Datum: the robot's axis at the floor; x forward, z up, bearings from x.

- Moving front skin of a round robot vacuum cleaner; it slides back 4 mm on touch. The loaded robot weighs 3.6 kg and drives at 0.3 m/s.
- Side wall to continue: radius 171 at z 14, 170.4 at z 72. The rear shell starts at x -20.8.
- Deck below its top edge: z 73, radius 166.3 about x -4. A raised plate on it has radius 160.
- Two retaining strips, top at z 16, with 2.4 mm holes at radius 166.4, bearings ±36, ±54 and ±72 degrees.
- Guide slots in the chassis: y ±27, 12 wide, floor at z 48, in a wall of radius 160.
- Light barriers: y ±38, slot at z 62.1, beam at x 145.
- Dock receiver looks out ahead through a 70 x 14 window centred at z 58; wall sensor at bearing -79.3 degrees, z 43.
- 20 mm sills pass under the nose, along the chassis' 30 degree ramp, which rises from x 141, z 10. The dock's contacts, at y ±40, reach up to z 18.5.
- 100,000 a year.

The knock is ½ × 3.6 × 0.3² = 0.16 J, repeated for years, so the skin is tough PC-ABS, 2.5 mm thick and injection moulded.

It ends at x -9, leaving 11.8 mm to the shell, well over its 4 mm travel. A lip runs 0.3 to 0.45 mm above the deck's level. At rest it covers the deck's edge only beyond about 65 degrees from the nose. At the nose the deck ends at x 162.3, so a seam of 2.3 mm stands open to grit there until the bumper is pushed in. Its edge, at radius 164.6, comes to 160.6 mm at full travel and still misses the raised plate.

Two tongues, 6 mm wide, carry the nose in the 12 mm slots. The spare width lets the bumper skew when one side is hit. The flags lie flat for the same reason, and end at x 146.5, so 1.5 mm of travel breaks the beam.

Six bosses take the strips' screws. The lower edge arches to 21.5 mm over sills. Slides form the window, the wall sensor's flared eye and the features under the lip.

The part in CadQuery (millimetres):

```python
"""Bumper."""

from math import cos, radians, sin, tan
import cadquery as cq

DRAFT = 0.6
LEAD_IN = 0.3
SIDES = (1, -1)  # left, right
SMALL_PILOT = 1.8
RADIUS = 171
BELLY = 10
SHOULDER_RADIUS, SHOULDER_Z = 170.4, 72
RIM_RADIUS, RIM_Z = 168, 76
DECK_UNDER, DECK = 70.5, 73
LEDGE_RADIUS, LEDGE_Z = 152, 16.3
CHIN_RADIUS = 141  # foot of the 30 degree ramp that lifts the nose over a 20 mm sill
BUMPER_END_X = -9
BUMPER_Z = 14
BUMPER_WALL = 2.5
BUMPER_BOSSES, BUMPER_BOSS_RADIUS, BUMPER_BOSS_TOP = (36, 54, 72), 166.4, 23
ARCH_Z, ARCH_BACK = 21.5, 4  # the arch in its lower edge clears sills and the dock's contacts
STRIP_TOP = 16
RUNNER_Y, RUNNER_Z, RUNNER_X, RUNNER = 27, 48, 153.5, (6, 2.2)  # two tongues carry its nose on the chassis' wall
END_RADIUS = 3
EYE_ANGLE, EYE_Z, EYE_WIDTH, EYE_HEIGHT = -79.3, 43, 14, 33
WINDOW_WIDTH, WINDOW_Z, WINDOW_HEIGHT = 70, 58, 14
FLAG_Y, FLAG_Z, FLAG_X, FLAG = 38, 62.1, 146.5, (6, 1.8)


def polar(radius, angle):
    return radius * cos(radians(angle)), radius * sin(radians(angle))


def slope(height):
    """How far a drafted wall leans over this height."""
    return height * tan(radians(DRAFT))


def ramp_x(z):
    """The plane of the nose's ramp at this height, set back for the arch."""
    return CHIN_RADIUS - ARCH_BACK + (z - BELLY) * (LEDGE_RADIUS - CHIN_RADIUS) / (LEDGE_Z - BELLY)


EYE_X = polar(RADIUS - 1.5, EYE_ANGLE)[0]
BUMPER_INSIDE = [(164.6, DECK + 0.45), (167, DECK + 0.3), (SHOULDER_RADIUS - BUMPER_WALL, DECK_UNDER), (RADIUS - BUMPER_WALL, BUMPER_Z)]

# the wall, with its seam on the side that is cut away
profile = [(RADIUS, BUMPER_Z), (SHOULDER_RADIUS, SHOULDER_Z), (RIM_RADIUS, RIM_Z), (165.8, RIM_Z), (164.6, DECK + 1.5), *BUMPER_INSIDE]
bumper = (
    cq.Workplane("XZ")
    .polyline([(-r, z) for r, z in profile])
    .close()
    .revolve(360, (0, 0, 0), (0, 1, 0))
)
front_half = (
    cq.Workplane("XY", origin=((BUMPER_END_X + 180) / 2, 0, BUMPER_Z))
    .rect(180 - BUMPER_END_X, 360)
    .extrude(RIM_Z + 1 - BUMPER_Z, taper=DRAFT)
)
bumper = bumper.intersect(front_half)

# what a blend takes off the upper corner where the rim ends
end_x = BUMPER_END_X + slope(DECK - BUMPER_Z)
rounded_end = (
    cq.Workplane("XZ")
    .polyline([
        (end_x - 1, DECK + 0.6),
        (end_x + END_RADIUS, DECK + 0.6),
        (end_x + END_RADIUS, RIM_Z + 1),
        (end_x - 1, RIM_Z + 1),
    ])
    .close()
    .extrude(180, both=True)
    .cut(
        cq.Workplane("XZ")
        .center(end_x + END_RADIUS - 0.2, RIM_Z - END_RADIUS)
        .circle(END_RADIUS + 0.1)
        .extrude(181, both=True)
    )
)
bumper = bumper.cut(rounded_end)

# screw bosses and their pilot holes, with a lead-in
boss = (
    cq.Workplane("XY", origin=(BUMPER_BOSS_RADIUS + 0.7, 0, BUMPER_BOSS_TOP))
    .slot2D(4.6 + 1.4, 4.6)
    .extrude(STRIP_TOP - BUMPER_BOSS_TOP, taper=DRAFT)
)
pilot = (
    cq.Workplane("XZ")
    .polyline([
        (0, STRIP_TOP),
        (SMALL_PILOT / 2 + LEAD_IN, STRIP_TOP),
        (SMALL_PILOT / 2, STRIP_TOP + LEAD_IN),
        (SMALL_PILOT / 2, BUMPER_BOSS_TOP - 1),
        (0, BUMPER_BOSS_TOP - 1),
    ])
    .close()
    .revolve(360, (0, 0, 0), (0, 1, 0))
    .translate((BUMPER_BOSS_RADIUS, 0, 0))
)
for angle in [s * a for a in BUMPER_BOSSES for s in SIDES]:
    bumper = bumper.union(boss.rotate((0, 0, 0), (0, 0, 1), angle))
    bumper = bumper.cut(pilot.rotate((0, 0, 0), (0, 0, 1), angle))

# flags for the light barriers, flat so that they may stray sideways
flags = (
    cq.Workplane("YZ", origin=(165, 0, 0))
    .pushPoints([(s * FLAG_Y, FLAG_Z) for s in SIDES])
    .rect(*FLAG)
    .extrude(FLAG_X - 165, taper=DRAFT)
)
runners = (
    cq.Workplane("YZ", origin=(167, 0, 0))
    .pushPoints([(s * RUNNER_Y, RUNNER_Z + RUNNER[1] / 2 - 0.06) for s in SIDES])
    .rect(*RUNNER)
    .extrude(RUNNER_X - 167, taper=DRAFT)
)
bumper = bumper.union(flags).union(runners)

arch = (
    cq.Workplane("XZ")
    .polyline([(ramp_x(BUMPER_Z), BUMPER_Z), (180, BUMPER_Z), (180, ARCH_Z), (ramp_x(ARCH_Z), ARCH_Z)])
    .close()
    .extrude(110, both=True)
)
bumper = bumper.cut(arch)

window = (
    cq.Workplane("YZ", origin=(160, 0, WINDOW_Z))
    .slot2D(WINDOW_WIDTH, WINDOW_HEIGHT)
    .extrude(RADIUS + 1 - 160)
)
eye = (
    cq.Workplane("XZ", origin=(EYE_X, -(RADIUS - 10), EYE_Z))
    .slot2D(EYE_HEIGHT, EYE_WIDTH - 0.2, 90)
    .extrude(11)
)
eye_plane = cq.Plane(
    origin=(*polar(RADIUS + 0.5, EYE_ANGLE), EYE_Z),
    xDir=(*polar(1, EYE_ANGLE + 90), 0),
    normal=(*polar(1, EYE_ANGLE), 0),
)
eye_funnel = (
    cq.Workplane(eye_plane)
    .slot2D(EYE_HEIGHT + 7, EYE_WIDTH + 7, 90)
    .extrude(-2.1, taper=60)
)
bumper = bumper.cut(window).cut(eye).cut(eye_funnel)

result = bumper
```
